The rotor of our outrunner motor turns on this shaft at up to 6,200 rpm. Heights are from the lower face of the lower bearing.

- Bearings: bore 8 mm, at 0 to 6 and 15.5 to 21.5, with a loose spacer between their inner rings.
- Rotor cap: aluminium, bore 8.00 mm, from 21.5 to 28. It carries magnets and propeller, so drive torque does not pass through the shaft.
- Propeller hub: sits on the cap at 28 and has a recess 11 mm across and 2.5 mm deep, to be centred on the shaft.
- Below: an M5 screw with a 1 mm washer clamps the inner rings, spacer and cap together. It reaches 7 mm above the datum.

The propeller pulls up with as much as 117 N. The motor is open to rain. We need 4,000 a year.

The shaft centres three things and holds the rotor down, and it gets wet. I turn it from stainless steel 303, which cuts cleanly and resists rain. One chucking for all diameters keeps them true to each other.

The journal is 8.005 mm, a light fit in the bearings. The part in the cap is 8.04 mm, 0.04 mm over the bore, and is pressed in. A head 10.96 mm across and 2 mm high lies on top of the cap. When the propeller lifts, the cap pushes against this head, so the pull does not rely on the press fit. The same head centres the hub in its recess.

The lower end stops 0.3 mm above the datum. The washer therefore meets the bearing's ring first, and the screw clamps the whole stack. The M5 thread is 9 mm deep for a screw that enters by 6.7. Round it, 31 mm² of steel remain: 117 N makes 4 MPa.

CAD program (build123d, mm):

```python
"""Motor shaft, upright along z. The lower face of the lower bearing, from which the brief gives its heights, is at z = 11 (POD_DECK)."""

from build123d import *

BEARING_BORE = 8
JOURNAL = 8.005
POD_DECK = 11
CAP_TOP = 39
POST_HIGH = 32.5
SHAFT_HEAD_D, SHAFT_HEAD, SHAFT_PRESS, SHAFT_THREAD = 11, 2, 0.04, 9
SHAFT_LOW = POD_DECK + 0.3  # short of the lower bearing's face, so that its screw clamps rings, spacer and cap

r, press, top = JOURNAL / 2, (BEARING_BORE + SHAFT_PRESS) / 2, CAP_TOP + SHAFT_HEAD
with BuildPart() as p:
    with BuildSketch(Plane.XZ):
        Polygon((2.5, SHAFT_LOW), (r - 0.3, SHAFT_LOW), (r, SHAFT_LOW + 0.3), (r, POST_HIGH), (press, POST_HIGH + 0.3), (press, CAP_TOP),
                (SHAFT_HEAD_D / 2 - 0.02, CAP_TOP), (SHAFT_HEAD_D / 2 - 0.02, top - 0.4), (SHAFT_HEAD_D / 2 - 0.42, top), (0, top),
                (0, SHAFT_LOW + SHAFT_THREAD + 4), (2.1, SHAFT_LOW + SHAFT_THREAD + 2.7), (2.1, SHAFT_LOW + SHAFT_THREAD), (2.5, SHAFT_LOW + SHAFT_THREAD), align=None)
    revolve()

result = p.part
```
